Concrete leaves a steel pipe, 84 mm outside, and enters the air injector of a spray head; this part makes the end of that pipe a bolted joint. The injector's body is 130 mm across, with four M6 threads, 12 mm deep, on a 117 mm circle. A flat gasket 76 mm across seals on the pipe's own end face, which must lie flush with the joint. The line runs at 10 bar and the head shakes in a circle at 90 rpm. The screws go in from the pipe's side. One is needed for each of 25 machines a year.

Since the gasket seals on the pipe's end, the flange only has to pull, and a plain laser-cut ring of 10 mm S355 does that. Pressure on the 76 mm gasket parts the joint with 1 MPa × 4,536 mm² = 4.5 kN, about 1.1 kN a screw before shaking.

The bore is 84.3 mm, so the ring slips over the pipe and can be set flush before it is welded. Four 6.6 mm holes lie on the 117 mm circle. A 10 mm screw head then leaves 11.5 mm to the pipe wall, room for the weld and for the key.

Outside, the ring measures 136 mm, which keeps 6.2 mm of steel beyond the holes. With 10 mm of plate, a 20 mm screw enters the injector by 10 of its 12 mm of thread.

The model, in CadQuery:

```python
"""Pipe flange."""

import math
import cadquery as cq

CLEAR = {4: 4.5, 5: 5.5, 6: 6.6, 8: 9, 10: 11, 12: 13.5, 16: 17.5, 20: 22}
SEAT_PLAY = 0.3  # of a tube or boss in a cut hole
PLATE_T = 10
PIPE_D = 84
INJECTOR_D = 130
INJECTOR_BOLTS = 117


def polar(r, angle, centre=(0, 0)):
    return centre[0] + r * math.cos(math.radians(angle)), centre[1] + r * math.sin(math.radians(angle))


def circle_of(d, count, start=0, centre=(0, 0)):
    return [polar(d / 2, start + 360 * k / count, centre) for k in range(count)]


INJECTOR_HOLES = circle_of(INJECTOR_BOLTS, 4, 45)

result = (
    cq.Workplane("XY")
    .circle(INJECTOR_D / 2 + 3)
    .circle((PIPE_D + SEAT_PLAY) / 2)
    .pushPoints(INJECTOR_HOLES)
    .circle(CLEAR[6] / 2)
    .extrude(-PLATE_T)
)
```
